Six claws round a cone pull a hollow tool holder into a spindle with up to 16 kN, 2.7 kN each, and let go once a minute. Depths count from the nose face: the holder has a 26 mm opening and behind it a 30° bevel, 29 mm across at 14.13 mm; the shaft bore is 26 mm, with a 33 mm recess from 45 to 61 mm whose front wall slopes at 30°. The cone has a 15 mm neck, a 25° ramp up to 20.2 mm and a 10° ramp beyond, and the corner between the ramps lies 11.5 mm deep when clamped and 5 mm when released; a sprung ring, 25.9 mm across with six teeth 2.8 mm wide, pushes the claws' rear ends forward.

Each claw is a hook in front, a heel behind and a thin shank between. The heel, 31 mm across the set, pulls on the recess's 30° wall and is also the point on which the claw rocks, so no pin is needed.

All six are turned as one ring from shock-resisting tool steel, hardened, ground and split by wire, so they match. The cuts leave 3.2 mm gaps. When the claws fold by 4.6° onto the cone's neck, the gaps close by about 3 mm at the tips, and the 30.4 mm hooks shrink to 25.7 mm over their corners, which just passes the holder's opening.

The shank is 2.75 mm thick. Six of them have 145 mm², so 16 kN gives 110 MPa of plain tension. Bending adds to that, because hook and heel stand outside the shank; this is to be tested. A 45° face at the rear lets the sprung ring push the tail outward and the hook inward.

The part in FreeCAD (millimetres):

```python
"""Claw."""

import FreeCAD as App
import Part
from FreeCAD import Vector
from math import cos, radians, sin, tan

REAR = Vector(0, -1, 0)
TAN30 = tan(radians(30))


def polar(r, *angles):
    return [(r * cos(radians(a)), r * sin(radians(a))) for a in angles]


GRIPPER_D = 26
GRIPPER_L = 84
RECESS_FROM = 45
CLAWS = 6
CLAW_GAP = 3.2
NECK_D = 15
RAMP_D = 20.2
HEEL_D, CLAW_D, HOOK_D, CLAW_TIP, FOOT_FROM, FOOT_TO = 31, 25.7, 30.4, -8.5, -9.5, -14
HEEL_Y = -RECESS_FROM - (HEEL_D - GRIPPER_D) / 2 * TAN30
WEDGE = tan(radians(10))
CLAMPED = 2.5  # a holder keeps the cone so far off its stop, and is pulled in with 11 kN at a friction of 0.17
HOOK_Y = -14.13 + (HOOK_D - 29) / 2 * TAN30 - CLAMPED * WEDGE * TAN30  # DIN 69893-6: the holder's 30 degree bevel is 29 across at 14.13 deep
CLAW_OUT = [(29.4, -57.2), (HEEL_D, -55), (HEEL_D, HEEL_Y), (CLAW_D, HEEL_Y + (HEEL_D - CLAW_D) / 2 * TAN30), (CLAW_D, HOOK_Y - (HOOK_D - CLAW_D) / 2 * TAN30),
            (HOOK_D, HOOK_Y), (HOOK_D, -12), (24.4, CLAW_TIP)]
FOOT_D = RAMP_D + 2 * WEDGE * (FOOT_FROM - FOOT_TO)
CLAW_BORE = [(28.6, -57.2), (NECK_D + 0.1, -50.45), (NECK_D + 0.1, HEEL_Y), (RAMP_D, -42), (RAMP_D, FOOT_TO), (FOOT_D, FOOT_FROM), (FOOT_D + 2 * TAN30 * (CLAW_TIP - FOOT_FROM), CLAW_TIP)]


def turn(outside, bore):
    """One claw's share of the turned ring, centred on +x."""
    points = [Vector(d / 2, y, 0) for d, y in outside + bore[::-1]]
    section = Part.Face(Part.makePolygon(points + points[:1]))
    section.rotate(Vector(0, 0, 0), Vector(0, 1, 0), -180 / CLAWS)
    return section.revolve(Vector(0, 0, 0), Vector(0, 1, 0), 360 / CLAWS)


def claw_sector():
    apex = CLAW_GAP / 2 / sin(radians(180 / CLAWS))
    points = [Vector(apex, 0, 0)] + [Vector(apex + x, 0, z) for x, z in polar(20, -180 / CLAWS, 180 / CLAWS)]
    return Part.Face(Part.makePolygon(points + points[:1]))


piece = turn(CLAW_OUT, CLAW_BORE)
piece = piece.common(claw_sector().extrude(REAR * GRIPPER_L))

result = piece
Part.show(result)
```
